- Closes the open top of a steel upright at about chest height, where hands and sleeves pass.
- The upright is a box tube, 40 × 60 outside, with a wall of 1.5 and outer corners of radius 5.
- Inside one 60 mm face sit blind rivet nuts. The upper two are 15 mm below the rim, 15 mm to each side of the middle, 9 mm in diameter and 14 mm long.
- No load beyond a knock or a leaning hand; indoor use, wiped with disinfectant.
- It stays on for the machine's life.
- Needed: 200 a year.

For 200 small caps a year a mould doesn't pay, and many fit in one build, so it is printed in PA12 and painted.

The top plate is 5 mm thick and follows the tube's outline, 40 × 60 with 5 mm corners. Its upper edge is rounded by 3.5 mm for hands. Below it a hollow spigot with a 2.5 mm wall stands 0.3 mm clear of the tube's inner faces, which leaves a gap for adhesive.

The rivet nuts set the spigot's length. Their bodies reach up to 15 − 4.5 = 10.5 mm below the rim, and a spigot of 10 mm would clear them. That leaves out the bulge that each nut forms behind the sheet when it is set. It is about 13 mm across and reaches up to 15 − 6.5 = 8.5 mm below the rim, so such a spigot would land on it and the cap would stand about 1.5 mm off the tube. The spigot is therefore 7 mm long, 1.5 mm clear of the bulge; that still leaves some 12 cm² for the adhesive.

The part in CadQuery (millimetres):

```python
"""Upright cap."""

import cadquery as cq

UPRIGHT_W = 60
UPRIGHT_D = 40
UPRIGHT_WALL = 1.5
UPRIGHT_R = 5


def plug(a, b, wall, r, length):
    """The hollow spigot of a cap, bonded in its tube"""
    a, b = a - 2 * (wall + 0.3), b - 2 * (wall + 0.3)
    outer = cq.Workplane("XY").rect(a, b).extrude(-length).edges("|Z").fillet(r - wall + 1)
    inner = cq.Workplane("XY").rect(a - 5, b - 5).extrude(-length).edges("|Z").fillet(2)
    return outer.cut(inner)


cap = (
    cq.Workplane("XY")
    .rect(UPRIGHT_D, UPRIGHT_W)
    .extrude(5)
    .edges("|Z")
    .fillet(UPRIGHT_R)
    .faces(">Z")
    .edges()
    .fillet(3.5)
)

# short, to clear the bulge of the top bar's rivet nuts
result = cap.union(plug(UPRIGHT_D, UPRIGHT_W, UPRIGHT_WALL, UPRIGHT_R, 7))
```
